Two infrared sensors high on a robot's mast watch the floor ahead for stairs. Each needs a mount that fixes its downward angle for good.

- The sensor is a box 36 mm long, 22 high and 14 thick, weighing 30 g. Two through holes for M3 lie on its long centreline, 10 mm either side of its middle.
- It must look 48 degrees below the horizontal, from 1,318 mm above the floor.
- Above it is an aluminium plate, whose underside is 24 mm over the sensor's middle.
- The sensor is screwed on from its own free side.
- The sideways aim is set in the jig when the mast frame is put together.
- 120 a year, for both sides together.

The angle should come from the cut part, with nothing to adjust and nothing to slip. Two M3 threads lie on a line that falls at 48 degrees, 20 mm apart, and the sensor can only be screwed on along it. An error of 0.2 mm between them, such as the screws' play in the sensor's holes, turns the beam by 0.01 rad, which moves its spot on the floor by some 24 mm. That is harmless.

The mount is a flat tab of 6061, laser-cut, 28 mm wide and 39 mm tall, hanging from a weld under the plate. At 4 mm thick it gives an M3 screw eight turns.

The threads go right through, so the sensor can sit on either face, and one part serves left and right. The two lower corners are rounded 5 mm. With 30 g to carry, strength decides nothing here.

CAD program (FreeCAD, mm):

```python
"""Look tab. Welded under the head plate, it aims a look-ahead sensor.

It is drawn lying flat: x points ahead, y points up, and the origin is level with the sensor's middle.
"""

import math
import FreeCAD as App
import Part
from FreeCAD import Vector

LOOK_AT = (48, -100, 1318)
LOOK_DIP = 48
LOOK_HOLES = ((-10, 0), (10, 0))
PLATE_T = 4
FOOT_T = 8
HEAD_FOOT_Z = 1350


def sin(a):
    return math.sin(math.radians(a))


def cos(a):
    return math.cos(math.radians(a))


def rod(d, start, way, length):
    return Part.makeCylinder(d / 2, length, Vector(*start), Vector(*way))


def tube(d, z0, z1, x=0, y=0):
    return rod(d, (x, y, z0), (0, 0, 1), z1 - z0)


def drilled(points, d, z0, z1):
    """Holes along z, to be taken out of the piece that is being built."""
    return [tube(d, z0, z1, x, y) for x, y in points]


def plate(outline, t, holes=None):
    """Flat stock with its holes, which are listed by diameter or thread size."""
    part = outline.extrude(Vector(0, 0, t))
    for d, points in (holes or {}).items():
        part = part.cut(drilled(points, d, 0, t))
    return part


LOOK_TAPS = {3: [(x * cos(LOOK_DIP), -x * sin(LOOK_DIP)) for x, _ in LOOK_HOLES]}

top = HEAD_FOOT_Z - FOOT_T - LOOK_AT[2]
bottom = top - 39
side = 28 / 2
r = 5
k = r * (1 - cos(45))

outline = Part.Face(Part.Wire([
    Part.makeLine(Vector(-side + r, bottom, 0), Vector(side - r, bottom, 0)),
    Part.Arc(
        Vector(side - r, bottom, 0),
        Vector(side - k, bottom + k, 0),
        Vector(side, bottom + r, 0),
    ).toShape(),
    Part.makeLine(Vector(side, bottom + r, 0), Vector(side, top, 0)),
    Part.makeLine(Vector(side, top, 0), Vector(-side, top, 0)),
    Part.makeLine(Vector(-side, top, 0), Vector(-side, bottom + r, 0)),
    Part.Arc(
        Vector(-side, bottom + r, 0),
        Vector(-side + k, bottom + k, 0),
        Vector(-side + r, bottom, 0),
    ).toShape(),
]))

result = plate(outline, PLATE_T, LOOK_TAPS)
Part.show(result)
```
